Each end of our roller conveyor stands on a pair of channel legs, and two ties hold each pair parallel. Four ties per conveyor, 480 a year.

The channels open toward each other. Measured from the middle of the bed, the inner face of each web is 386.25 mm out, and the opening is 65.2 mm wide. The tie ends on those two faces. The ties of a pair are 460 mm apart in height.

The bed's load comes down about 29 mm inside the legs' centre line. With 7 kN on a leg, that wants to tilt it with 200 N m, so a tie sees about 450 N along its length, in either direction. The floor is oily, and the piece should not have closed hollows that can't be coated.

A strut this lightly loaded is sized by buckling and handling. A 31.75 mm equal angle, 3.2 mm thick, has 191 mm² of steel, so 450 N is about 2 MPa. In its weakest direction the second moment of area is 7,460 mm4; as a pin-ended strut of this length it would buckle only above 25 kN.

A small tube would carry the load too, but it is a closed hollow. The angle is open on every side for powder.

The length is 2 x 386.25 = 772.5 mm, sawn square, so the tie itself sets the distance between the legs in the welding jig. Turned on its corner, the angle is 45 mm wide and still passes into the 65 mm opening with room for the torch.

Mild steel welds to the legs without preparation. There are no holes and no left or right hand.

The model, in OpenSCAD:

```openscad
// Leg tie.

$fn = 96;

INCH = 25.4;
BETWEEN_RAILS = 27.5 * INCH;
WEB_X = BETWEEN_RAILS / 2;
RAIL_FLANGE = 49;
LEG_FLANGE = 36;
LEG_WALL = 5.5;
LEG_X = WEB_X + (RAIL_FLANGE + LEG_FLANGE) / 2;  // back of the leg's web
TIE_LEG = 1.25 * INCH;
TIE_WALL = INCH / 8;
TIE_L = 2 * (LEG_X - LEG_WALL);

// The heel is at the origin; the legs run to +x and +y.
module angle_section(leg, wall) {
    square([leg, wall]);
    square([wall, leg]);
}

rotate([90, 0, 90])
    linear_extrude(height = TIE_L, center = true)
        angle_section(TIE_LEG, TIE_WALL);
```
